This housing surrounds the pulsing rubber tube of a pool cleaner and turns with the hose. h runs up its axis from the rim of the frame's socket.

- Socket: 40.8 mm bore below h = 0. The housing turns in it but hangs from above; it must not touch the rim, though lengths may be 1 mm out in all.
- Rubber tube: enters from below and seals in a 34.6 mm bore from h = -15 to -6. Its flange needs a land 2 mm wide on the lower end. It is up to 37 mm wide from h = 37 to 67.
- Frame's ring: 57.2 mm bore, h = 143 to 183. The housing passes down through it.
- Threads, 51 x 2.5 mm: a clamp ring from h = 124.2, 7.5 high; above it the hose pipe, up to h = 147.3, with a 45° sealing cone.
- 0.4 bar of suction inside; sun and chlorine.
- Unscrewed by wet hands.
- 20,000 a year.

The housing sees sun and chlorine and must hold a thread, so it is moulded in ASA, with an unscrewing core for the thread.

The lower end is a 40.2 mm spigot, 0.3 mm clear of the socket all round, as a plain bearing. Its step stands at h = 1.5, so 1 mm of summed error still leaves a gap. The end face is 2.1 mm wide for the rubber flange.

Above a 43 mm neck the body widens to bands of 55.2 mm, 1 mm clear of the ring on each side. The core must draw out past the thread, so the barrel's bore stays just under the thread's crests and tapers to 46.4 mm at its foot. The barrel's wall is then 2.6 to 3.1 mm, and 2.3 at the thinnest in two sunk label fields. The lower band is up to 4.3 mm thick, which costs cooling time; twelve dimples in it help wet fingers. A 45° mouth at the top takes the pipe's sealing cone.

The part in FreeCAD (millimetres):

```python
"""Chamber: the housing round the rubber tube. z runs up its axis; the socket's rim, h = 0 in the brief, is at z = 21."""

import FreeCAD as App
import Part
from FreeCAD import Vector
import math

PLAY = 0.3  # running clearance between mouldings
SOCKET_S = 21
SOCKET_BORE_R = 20.4
CHAMBER_WALL = 2.4
MOUTH_S, SPIGOT_R, INLET_R = 6, SOCKET_BORE_R - PLAY, 17.3
STEP_S = SOCKET_S + 1.5  # the housing hangs from above; its step stays clear of the socket when the mouldings' lengths are 1 off in all
NECK_R, NECK_S, BELT_R, BELT_S, BARREL_R, CUFF_S, CHAMBER_S = 21.5, 33, 27.6, (60, 81), 26.6, 142, 169.5
DIMPLE_S, DIMPLE_W, DIMPLE_H, DIMPLE_FAN, DIMPLE_DEPTH = 75.5, 5, 3.2, 17, 0.9
LABEL_S, LABEL_W, LABEL_DEPTH = (89, 136), 17, 0.35
THREAD_D = 51
THREAD_PITCH = 2.5
THREAD_S = 153
CREST_R = THREAD_D / 2 - 0.54 * THREAD_PITCH
SKIRT_H = 3 * THREAD_PITCH  # the clamp ring's thread
SEAT_S, SEAL_S = THREAD_S - PLAY - SKIRT_H, 168.6  # seats of the clamp ring and of the pipe's sealing cone

AXIS = Vector(0, 0, 1)


def outline(points):
    """A face in the XZ plane through the points; a third number rounds that corner (not the first)."""
    corners = [Vector(p[0], 0, p[1]) for p in points]
    edges = []
    last = corners[0]
    for i in range(1, len(points)):
        corner = corners[i]
        if len(points[i]) > 2:
            r = points[i][2]
            u = (corner - corners[i - 1]).normalize()
            v = (corners[(i + 1) % len(corners)] - corner).normalize()
            half = u.getAngle(v) / 2
            start = corner - u * (r * math.tan(half))
            end = corner + v * (r * math.tan(half))
            middle = corner + (v - u).normalize() * (r / math.cos(half) - r)
            edges.append(Part.LineSegment(last, start).toShape())
            edges.append(Part.Arc(start, middle, end).toShape())
            last = end
        else:
            edges.append(Part.LineSegment(last, corner).toShape())
            last = corner
    edges.append(Part.LineSegment(last, corners[0]).toShape())
    return Part.Face(Part.Wire(edges))


def revolve(points):
    """The outline turned about z, with its seam at 45 degrees, clear of the labels and dimples."""
    return outline(points).rotated(Vector(), AXIS, 45).revolve(Vector(), AXIS, 360)


def chamber_bore():
    r = CREST_R - 0.1  # the barrel's core must pass the thread
    return [(INLET_R + 0.3, MOUTH_S), (INLET_R, MOUTH_S + 0.8), (INLET_R + 0.2, STEP_S - 1), (NECK_R - CHAMBER_WALL, STEP_S + 4), (NECK_R - CHAMBER_WALL + 0.4, NECK_S),
            (r - 0.85, BELT_S[0] - 6), (r, SEAT_S), (THREAD_D / 2, SEAT_S), (THREAD_D / 2, SEAL_S), (THREAD_D / 2 + CHAMBER_S - SEAL_S, CHAMBER_S)]


def make_chamber():
    label = revolve([(BARREL_R - LABEL_DEPTH, LABEL_S[0]), (BARREL_R + 1, LABEL_S[0]), (BARREL_R + 1, LABEL_S[1]), (BARREL_R - LABEL_DEPTH, LABEL_S[1])])
    label = label.common(Part.makeBox(3 * BELT_R, LABEL_W, CHAMBER_S, Vector(-1.5 * BELT_R, -LABEL_W / 2, 0)))

    dimples = revolve([(BELT_R - DIMPLE_DEPTH, DIMPLE_S - DIMPLE_H / 2), (BELT_R + 1, DIMPLE_S - DIMPLE_H / 2 - 0.6), (BELT_R + 1, DIMPLE_S + DIMPLE_H / 2), (BELT_R - DIMPLE_DEPTH, DIMPLE_S + DIMPLE_H / 2)])
    fan = [Part.makeBox(BELT_R, DIMPLE_W, CHAMBER_S, Vector(BELT_R / 2, BELT_R * math.sin(math.radians(k * DIMPLE_FAN)) - DIMPLE_W / 2, 0))
           for k in (-1, 0, 1)]
    dimples = dimples.common(Part.makeCompound(fan))

    skin = [(SPIGOT_R - 0.4, MOUTH_S), (SPIGOT_R, MOUTH_S + 1), (SPIGOT_R, STEP_S), (NECK_R, STEP_S, 0.4), (NECK_R + 0.4, NECK_S, 40), (BELT_R, BELT_S[0], 40), (BELT_R, BELT_S[1], 0.6), (BARREL_R, BELT_S[1] + 0.6),
            (BARREL_R, CUFF_S - 0.6), (BELT_R, CUFF_S, 0.6), (BELT_R, CHAMBER_S, 0.5)]
    chamber = revolve(skin + chamber_bore()[::-1])
    chamber = chamber.cut(label)
    for k in range(4):
        chamber = chamber.cut(dimples.rotated(Vector(), AXIS, 90 * k))
    return chamber


result = make_chamber()
Part.show(result)
```
